- Job: pass a child's finger press from a toy robot's chest to a small switch on a circuit board inside.
- Datum: the rear end of the round guide in the chest, on the guide's axis; outward is plus.
- Guide: 19.3 mm bore at the datum, widening slightly outward; its rear end is a ring 22 mm across.
- Chest surface round the guide: from about +5.8 mm at the top to +6.6 mm at the sides.
- Switch: plunger 3.5 mm across, top at −9.0 mm, travel 0.3 mm, with its own return spring.
- The switch must not be held down at rest, whatever the tolerances.
- The button goes in from behind and must not come out at the front.
- It may turn in its guide.
- Black; 100,000 a year.

Because the button may turn, everything about it is round or works at any angle. It is a black ABS moulding: a hollow cap 19 mm across, which leaves 0.3 mm in the guide, with side walls of about 1.6 mm.

A flange 21.4 mm across and 1.2 mm thick stops behind the guide's ring, so the button can't be pulled out. The domed face stands 9 mm out from the flange, 2.4 to 3.2 mm proud of the chest round it, and is still proud when pressed.

A cross-shaped stem, 4.4 mm over its arms, reaches back to −8.6 mm. That leaves 0.4 mm to the plunger at rest, and the full press is 0.7 mm. A cross is stiff with less plastic under the visible face than a solid post. Its arms thicken with the draft from 0.6 mm at the tip to 0.9 mm at the face, which is 1.6 mm thick; that keeps them within the usual 60% or so for a rib behind a visible face. Arms of 1.2 mm at the tip would reach 1.5 mm there, and sink marks would show. The mould parts behind the flange, where the gate mark is hidden. The switch itself ends the stroke, so a hard press reaches the board.

The model, in FreeCAD:

```python
"""Mode button."""

import math
import FreeCAD as App
import Part
from FreeCAD import Vector

RIB = 1.2
FINE_DRAFT = math.tan(math.radians(0.6))  # bosses, ribs and bores


def oblong(a0, a1, b0, b1, level):
    return Part.makePolygon([Vector(a0, b0, level), Vector(a1, b0, level), Vector(a1, b1, level),
                             Vector(a0, b1, level), Vector(a0, b0, level)])


def prism(a0, a1, b0, b1, start, end, draft):
    """The oblong extruded along z; it grows toward the end by draft."""
    by = draft * abs(end - start)
    return Part.makeLoft([oblong(a0, a1, b0, b1, start), oblong(a0 - by, a1 + by, b0 - by, b1 + by, end)], True, True)


MODE_BUTTON, MODE_BUTTON_D = (0, 239.5), 19
POWER_BUTTON = (0, 215)
BOARD_Y = -19.4
BOARD_THICK = 1.6
BUTTON_STOPS = {MODE_BUTTON: -35, POWER_BUTTON: -27.2}  # y of the guides' ends
TACT_HEIGHT = 5
TACT_TOP, BUTTON_SLACK = BOARD_Y - BOARD_THICK - TACT_HEIGHT, 0.4  # at rest a button stands clear of its switch


def button_stem(button, end):
    """A cross that presses the switch's plunger; its arms are thin, against sink marks in the face."""
    tip = BUTTON_STOPS[button] - TACT_TOP + BUTTON_SLACK
    arm = prism(-2.2, 2.2, -0.3, 0.3, tip, end, FINE_DRAFT)
    return [arm.rotated(Vector(0, 0, 0), Vector(0, 0, 1), a) for a in (0, 90)]


def make_mode_button():
    """Its origin is on the face of its flange, and z points out of the chest."""
    r, height = MODE_BUTTON_D / 2, 9
    points = [Vector(x, 0, z) for x, z in [
        (1.5, height), (0, height), (0, height - 1.6), (3.5, height - 1.6), (r - 1.8, height - 2.6), (r - 1.6, -RIB),
        (r + RIB, -RIB), (r + RIB, 0), (r, 0), (r - 0.15, height - 2), (r - 1.2, height - 1)]]

    # The face is slightly domed, with a radius of 35
    start, end = points[-1], points[0]
    chord = end - start
    sagitta = 35 - math.sqrt(35**2 - (chord.Length / 2)**2)
    crown = (start + end) * 0.5 + Vector(chord.z, 0, -chord.x) * (sagitta / chord.Length)
    dome = Part.Arc(start, crown, end).toShape()

    profile = Part.Face(Part.Wire(Part.makePolygon(points).Edges + [dome]))
    button = profile.revolve(Vector(0, 0, 0), Vector(0, 0, 1), 360)
    return button.multiFuse(button_stem(MODE_BUTTON, height - 1)).removeSplitter()


result = make_mode_button()
Part.show(result)
```
